Inside a sealed battery housing, a panel carries about 0.5 kg of equipment over a converter board. Datum: the panel's centre on its rear face; x right, y up, millimetres.

- Supports behind: four M4 pillars at x = -47 and 45, y = ±115.
- Carried in front:
  - a circuit board on six M3 points at x = -15 and 47, y = -97, 24 and 97, its back 8 mm in front of the datum, which is 6.5 mm off the panel's front face
  - two busbar insulators, M6 from behind, at (-40, 27) and (-40, 90.5)
  - an extinguisher on M4 screws at (-40, -96) and (-40, -4), driven from the front
- Wires to be tied down at (-25, 8) and (-25, 113), and where they cross the top and bottom edges at x = 16.
- Room: a copper bar at x = -56, the housing wall at x = 59.9, and 60 mm in front.
- Sag under the equipment: below 0.5 mm.
- 40,000 a year.

Everything mounts on one plane, so this is a flat sheet, 108 x 254 mm and 1.5 mm thick. It stays 2 mm from the copper bar and 5.9 mm from the wall.

Between its supports the sheet spans 230 mm. With the housing on its back and all 5 N in the middle, it sags 5 x 230³ / (48 x 210,000 x 30.4) = 0.2 mm. The top and bottom edges are bent forward into lips 16 mm high, which stiffen the ends between each pair of pillars. Pairs of slots in the lips and the panel take cable ties.

The holes suit pressed-in hardware where a screw comes from the front: 4.2 mm for the circuit board's standoffs and 5.4 mm for the extinguisher's nuts. The pillars get 4.5 mm holes, and the insulators 6.6 mm.

Galvanised DX51D needs no later coating in a sealed housing, and holds pressed-in nuts well. The sheet is pierced and blanked; two bends on the brake finish it.

CAD program (build123d, mm):

```python
"""Monitor bracket."""

from build123d import *

BLOCK_H = 372
MID = BLOCK_H / 2
CLEAR = {3: 3.4, 4: 4.5, 5: 5.5, 6: 6.6, 8: 9}  # ISO 273 clearance holes
RIB_PITCH = 29
CELLS = 8
CELL_T = 50
POLE_PITCH = 97
SEPARATOR_T = 1
END_PAD_SET = 5
CELL_PITCH = CELL_T + SEPARATOR_T
ROW_L = CELLS * CELL_PITCH - SEPARATOR_T  # cells are graded so that a row is within 1 of this
END_T = 18
END_X = ROW_L / 2 + END_PAD_SET + END_T / 2
TIER_X, TIER_PITCH = END_X - 10 * RIB_PITCH, 165
STUD_X, STUD_PITCH = TIER_X + END_X, TIER_PITCH - POLE_PITCH  # the tiers' right-hand terminals
CONVERTER_Z = 193
PILLAR_AT = [(x, z) for x in (206, 298) for z in (78, 308)]
CHASSIS_T = 1.5
LEAD_SPAN = 34
FUSE_PITCH = 63.5
PLUS_Z = MID + STUD_PITCH / 2
FUSE_X, FUSE_Z = STUD_X + 2 * LEAD_SPAN, (PLUS_Z, PLUS_Z + FUSE_PITCH)
CHASSIS_X, CHASSIS_W, CHASSIS_H, CHASSIS_LIP = 253, 108, 254, 16
RISER_TIES, LIP_TIE_Z, TIE_SLOT_PITCH, TIE_SLOT = [(228, 306), (228, 201)], 10, 10, (5, 2.5)  # pairs of slots for cable ties
MONITOR_X = 269
MONITOR_HOLES = [(x, y) for x in (-31, 31) for y in (-97, 24, 97)]
EXTINGUISHER_Z, EXTINGUISHER_HOLES = 143, 92
HANG = (Align.CENTER, Align.CENTER, Align.MAX)
SIDES = (-1, 1)


def within(frames, places):
    return [f * p for f in frames for p in places]


def spots(points, z=0):
    return [Pos(x, y, z) for x, y in points]


def pair(pitch, z=0):
    return [Pos(s * pitch / 2, 0, z) for s in SIDES]


def bores(places, d, depth):
    """Holes that go in from their seats."""
    with BuildPart() as tool:
        with Locations(*places):
            Cylinder(d / 2, depth, align=HANG)
    return tool.part


def outline(*points):
    """A closed polygon that faces +z, whichever way round its points run."""
    turn = sum(a[0] * b[1] - b[0] * a[1] for a, b in zip(points, points[1:] + points[:1]))
    with BuildSketch() as shape:
        Polygon(*(points if turn > 0 else points[::-1]), align=None)
    return shape.sketch


def folded(points, t):
    """Section of sheet t thick along a middle line, bent to an inner radius of t."""
    line = [Vector(*p) for p in points]
    ways = [(b - a).normalized() for a, b in zip(line, line[1:])]
    left, right, bends = [], [], []
    for p, a, b in zip(line, ways[:1] + ways, ways + ways[-1:]):
        out = Vector(-a.Y - b.Y, a.X + b.X) * (t / 2 / (1 + a.dot(b)))
        left.append(p + out)
        right.append(p - out)
        if abs(turn := a.cross(b).Z) > 1e-6:
            bends += [(p + out, t if turn > 0 else 2 * t), (p - out, 2 * t if turn > 0 else t)]
    with BuildSketch() as section:
        add(outline(*[(p.X, p.Y) for p in right + left[::-1]]))
        for corner, r in bends:
            fillet(section.vertices().sort_by_distance(corner)[0], r)
    return section.sketch


def on_chassis(points):
    return [(x - CHASSIS_X, z - CONVERTER_Z) for x, z in points]


MONITOR_AT = [(MONITOR_X + x, CONVERTER_Z + y) for x, y in MONITOR_HOLES]
INSULATOR_AT = [(FUSE_X, z) for z in FUSE_Z]
EXTINGUISHER_AT = [(FUSE_X, EXTINGUISHER_Z + s * EXTINGUISHER_HOLES / 2) for s in SIDES]
CLINCH = {3: (4.2, 6.3, 1.5), 4: (5.4, 7.9, 2)}  # shank, body, height
STANDOFF_D = 4.2

y, z = (CHASSIS_H - CHASSIS_T) / 2, CHASSIS_T / 2
with BuildPart() as part:
    with BuildSketch(Plane.YZ):
        add(folded([(-y, CHASSIS_LIP), (-y, z), (y, z), (y, CHASSIS_LIP)], CHASSIS_T))
    extrude(amount=CHASSIS_W / 2, both=True)
    fillet(part.edges().filter_by(Axis.Y).group_by(Axis.Z)[-1], 3)
    for points, d in ((PILLAR_AT, CLEAR[4]), (INSULATOR_AT, CLEAR[6]), (MONITOR_AT, STANDOFF_D), (EXTINGUISHER_AT, CLINCH[4][0])):
        add(bores(spots(on_chassis(points), CHASSIS_T), d, CHASSIS_T), mode=Mode.SUBTRACT)
    for plane, points in ((Plane.XY, on_chassis(RISER_TIES)), (Plane.XZ, [(MONITOR_X - CHASSIS_X, LIP_TIE_Z)])):
        with BuildSketch(plane):
            with Locations(*within(spots(points), pair(TIE_SLOT_PITCH))):
                SlotOverall(*TIE_SLOT, rotation=90)
        extrude(amount=CHASSIS_H, both=True, mode=Mode.SUBTRACT)

result = part.part
```
